Where the cable arch meets the outer link, cables drop down the elbow's axis while the link turns below them, ±145° at up to 500°/s. I need the fixed piece that leads them in and closes the gap against dust and fingers; the robot is rated IP40.

Zero is the outer link's top face, heights upward, everything on the elbow axis. The arch's underside is at +6, with a 13 mm bore that opens into its cable duct 4.5 mm further up. Nothing may stand up into the duct. In the link, a plastic liner of 14 mm bore lies between −5 and −2. A ring above it has a 15 mm bore and ends at 0. Below the liner, the link's own metal has a 14.5 mm bore down to −6.

Plugs up to 10.4 mm wide must pass through; afterwards a thin slit sleeve goes in to protect the cables. No load to speak of, but the piece must never drag on the link. Quantity: 300 a year.

The plugs set the bore at 11 mm, and everything else is wrapped round it as thinly as is sensible. It is a turned part in 6061-T6, anodised.

Upward, a 12.96 mm spigot is bonded into the arch with 0.04 mm of clearance. It is 3.3 mm long, so it ends 1.2 mm short of the duct and no edge stands in the cables' way. An 18 mm collar takes up the height between arch and link, and its underside stays 0.4 mm above the link's top.

Downward, a 13.6 mm journal runs to −6, right through the liner and 1 mm beyond. It has 0.2 mm of gap all round: narrow enough to keep fingers and coarse dust out, wide enough to turn without dragging. Dust finer than the gap can still drift in, which the robot's IP40 allows. If the arch is pushed aside, the journal meets plastic and not the link's metal. The journal's wall is 1.3 mm and the spigot's about 1 mm.

CAD program (FreeCAD, mm):

```python
"""Arch tip bush. Heights count from the robot's floor: the outer link's top face, the brief's zero, is at z = 215."""

import FreeCAD as App
import Part
from FreeCAD import Vector

BREAK = 0.3
BOND = 0.04
TUBE_BORE = 11
ARCH_LOW = 221
BUSH_D, BUSH_SPIGOT, BUSH_SPIGOT_L, BUSH_JOURNAL, BUSH_BORE, BUSH_LOW = 18, 13, 3.5, 13.6, TUBE_BORE, 209
ARM_TOP = 215


def half_section(*corners, broken=BREAK):
    """The half section of a turned piece from (diameter, z) corners, its outside corners chamfered."""
    points = [Vector(d / 2, 0, z) for d, z in corners]
    triples = list(zip(points[-1:] + points, points, points[1:] + points[:1]))
    sense = sum(a.cross(b).y for a, b, _ in triples)
    outline = []
    for a, b, c in triples:
        if (b - a).cross(c - b).y * sense > 0:
            outline.append(b + (a - b).normalize() * broken)
            outline.append(b + (c - b).normalize() * broken)
        else:
            outline.append(b)
    return Part.Face(Part.makePolygon(outline + outline[:1]))


def make_arch_tip_bush():
    spigot, shoulder = BUSH_SPIGOT - BOND, ARM_TOP + 0.4
    section = half_section((BUSH_BORE, BUSH_LOW), (BUSH_JOURNAL, BUSH_LOW), (BUSH_JOURNAL, shoulder), (BUSH_D, shoulder), (BUSH_D, ARCH_LOW),
                           (spigot, ARCH_LOW), (spigot, ARCH_LOW + BUSH_SPIGOT_L - 0.2), (BUSH_BORE, ARCH_LOW + BUSH_SPIGOT_L - 0.2))
    return section.revolve(Vector(0, 0, 0), Vector(0, 0, 1), 360)


result = make_arch_tip_bush()
Part.show(result)
```
